Join a drone's leg to its skid. Both are 20 mm aluminium tubes with axes that cross at right angles; the skid lies level and runs straight through, and the leg, which leans 19.5° from upright, ends 11.5 mm from the skid's axis. Each tube has a hole for an M4 bolt, square to both axes: the skid's at the crossing, the leg's 23 mm up from it. A hard landing brings 353 N up from the ground into each joint. The skid's axis is 14 mm above the floor, and the joint must not touch it. The skid has a 1.5 mm wall and two legs, 136 mm apart; it stands on a 28 mm rubber foot at each end, whose tread begins 155 mm outward of the leg. Mud, stones and daily hosing are to be expected, and 8,000 pieces are needed a year.

The landing load should go from tube to tube without hanging on the bolts. The leg's bore therefore ends in a web, 1.3 mm thick at its thinnest, that lies on top of the skid: the leg stands on it, and the bolts only hold the joint together. As the leg leans, 118 N of the 353 N pushes across it, and the walls of the bores take that.

Round the skid the tee is 24.6 mm in diameter, so on 40 mm feet it stays 7.7 mm off the floor while the skid is straight, and has a wall of 2.0 to 2.2 mm. It takes 36 mm of skid and reaches 35 mm up, which leaves 12 mm of socket above the leg's bolt. Round flats, over 9 mm wide, seat the bolt heads and nuts on the curved walls.

Feet of 28 mm would leave only 1.7 mm, which is too little in a hard landing: 353 N at each foot bends the skid by 3 to 4 mm, and the tee would strike the floor. The foot's designer is therefore asked for feet of 40 mm in diameter, and the tee relies on them: it must not be made before they are agreed. They lift the skid's axis to 20 mm and leave 7.7 mm under the tee. The skid's bend takes up to 4 mm of that, and the squeeze of the rubber, then 10 mm thick under the skid, about 2 to 3 mm, so the tee stays clear. The price is some 30 g more rubber in each foot, and a drone that stands 6 mm higher.

Glass-filled nylon takes knocks from stones and doesn't corrode. The mould parts in the plane of both axes, with a core for each of the three mouths. The bores start 0.2 mm over the tube and widen slightly outward, as the cores need.

The part in build123d (millimetres):

```python
"""Skid tee. The origin is where the axes cross; y runs along the skid, and z up the leaning leg."""

import math
from functools import cache
from build123d import *

LEG_D = 20
LEG_START = 11.5
TEE_D, TEE_L, TEE_H, TEE_BOLT = 24.6, 36, 35, 23


def tan(angle):
    return math.tan(math.radians(angle))


def turned(points, plane=Plane.XY):
    """A body of revolution about the plane's normal, from (radius, height) corners."""
    with BuildPart() as part:
        with BuildSketch(Plane.XZ):
            Polygon(*points, align=None)
        revolve(axis=Axis.Z)
    return plane.location * part.part


def pin(d, start, end, plane=Plane.XY, draft=0):
    """A round boss or core of diameter d at start, narrowing by its draft toward end."""
    return turned([(0, start), (d / 2, start), (d / 2 - abs(end - start) * tan(draft), end), (0, end)], plane)


PLUS_Y = Plane(origin=(0, 0, 0), x_dir=(1, 0, 0), z_dir=(0, 1, 0))
TEE_PAD = TEE_D / 2 - 0.2


def tee_bores():
    """The skid's seat from either end, and the leg's from above."""
    r = LEG_D / 2 + 0.1
    return [*(turned([(0, 0), (r, 0), (r + 0.17, end * (TEE_L / 2 - 0.5)), (r + 0.6, end * TEE_L / 2), (0, end * TEE_L / 2)], PLUS_Y) for end in (1, -1)),
            turned([(0, LEG_START), (r, LEG_START), (r + 0.22, TEE_H - 0.5), (r + 0.7, TEE_H), (0, TEE_H)])]


@cache
def make_skid_tee():
    with BuildPart() as part:
        add(pin(TEE_D, -TEE_L / 2, TEE_L / 2, PLUS_Y))
        add(turned([(0, 0), (TEE_D / 2 - 0.1, 0), (TEE_D / 2 + 0.1, 12), (TEE_D / 2 - 0.3, TEE_H), (0, TEE_H)]))
        with Locations((0, 0, 0), (0, 0, TEE_BOLT)):
            add([pin(10.4, end * 0.7, end, Plane.YZ, 8) for end in (TEE_PAD, -TEE_PAD)])
            add([pin(10.4, end * 1.1, end, Plane.YZ, 8) for end in (TEE_PAD, -TEE_PAD)], mode=Mode.SUBTRACT)
            add(pin(4.3, -20, 20, Plane.YZ), mode=Mode.SUBTRACT)
        for bore in tee_bores():
            add(bore, mode=Mode.SUBTRACT)
    return part.part


result = make_skid_tee()
```
